The rope of a small boat's anchor winch turns from level to straight down over this roller.

- Rope: 4.8 mm braid, pulled with up to 450 N. The two legs together load the roller with about 640 N.
- It turns on a 6.35 mm steel axle.
- It sits between two steel legs 50 mm apart. A bridge joining them passes 26 mm from the axle near the legs. Over the middle of the roller the bridge is 32.5 mm from the axle, and a chain 12 mm across must pass beneath it.
- The rope has to stay near the middle when the boat swings.
- Always wet or drying, never greased.
- Quantity: 12,000 a year, at low cost.

Black PA6 can be its own bearing here. The hub is 48 mm long, so the pressure on the axle is 640 / (6.35 x 48) = 2.1 MPa, and a bush would only add cost. The bore is 6.8 mm, and the hub has 1 mm free at each end, because nylon swells in water.

The spool is waisted from 50 mm at the flanges to 28 mm in the middle, so the rope runs back to the centre. The flanges clear the bridge by 1 mm, and the waist leaves 18.5 mm for the chain.

A solid spool would cool slowly and sink, so I core it from both ends. The hollows follow the waist and leave 3 mm walls, a 3 mm middle web and four ribs that reach the ends. Their faces have 0.55 degrees of draft, while the bore stays straight. The mould needs two side slides to release the waist.

The model, in CadQuery:

```python
"""Small roller."""

from math import radians, sqrt, tan
import cadquery as cq

SHEET_T = 2.0
SIDE_PLAY = 0.5
FORK_W = 30.5
STIRRUP_T = 3  # thickness of the steel legs beside the roller
STIRRUP_W = FORK_W - SHEET_T - SIDE_PLAY
ROLLER_WALL, ROLLER_RIB, ROLLER_EDGE, DRAFT = 3, 3.2, 0.8, 0.55
HUB_PLAY = 1  # nylon swells when it is wet
SMALL_ROLLER = (25, 23.5, 4, 14, 6.5, STIRRUP_W - STIRRUP_T - HUB_PLAY, 23.5, 6.8)


def roller_pocket(flange, half, rim, waist, hub, hub_half, rib):
    """The hollow in one end of a roller: it follows the waist down to a middle web, between four ribs."""
    slope, web, top = tan(radians(DRAFT)), ROLLER_WALL / 2, hub_half + 1
    depth = flange - waist
    groove = ((half - rim) ** 2 + depth ** 2) / (2 * depth)
    centre, inner, mouth = waist + groove, groove + ROLLER_WALL, flange - rim
    knee = sqrt(inner ** 2 - (centre - mouth) ** 2)
    floor = (centre - sqrt(inner ** 2 - web ** 2), web)
    middle = (centre - sqrt(inner ** 2 - (knee / 2) ** 2), knee / 2)
    section = (
        cq.Sketch()
        .arc(floor, middle, (mouth, knee))
        .segment((mouth + (top - knee) * slope, top))
        .segment((hub, top))
        .segment((hub + (top - web) * slope, web))
        .close()
        .assemble()
        .vertices("<Y")
        .fillet(ROLLER_EDGE)
        .reset()
    )
    pocket = cq.Workplane("XZ").placeSketch(section).revolve(360, (0, 0, 0), (0, 1, 0))
    foot, crest = ROLLER_RIB / 2, ROLLER_RIB / 2 - rib * slope
    for plane in ("XZ", "YZ"):
        ribs = (
            cq.Workplane(plane)
            .polyline([(-foot, 0), (foot, 0), (crest, rib), (-crest, rib)])
            .close()
            .extrude(flange, both=True)
        )
        pocket = pocket.cut(ribs)
    return pocket


def roller(flange, half, rim, waist, hub, hub_half, rib, bore):
    """A waisted spool about z, cored from both ends."""
    pocket = roller_pocket(flange, half, rim, waist, hub, hub_half, rib)
    section = (
        cq.Sketch()
        .arc((flange, half - rim), (waist, 0), (flange, rim - half))
        .segment((flange, -half))
        .segment((hub + 1, -half))
        .segment((hub + 1, -hub_half))
        .segment((bore / 2, -hub_half))
        .segment((bore / 2, hub_half))
        .segment((hub + 1, hub_half))
        .segment((hub + 1, half))
        .segment((flange, half))
        .close()
        .assemble()
        .vertices(">X")
        .fillet(ROLLER_EDGE)
        .reset()
    )
    spool = cq.Workplane("XZ").placeSketch(section).revolve(360, (0, 0, 0), (0, 1, 0))
    return spool.cut(pocket).cut(pocket.mirror("XY"))


result = roller(*SMALL_ROLLER)
```
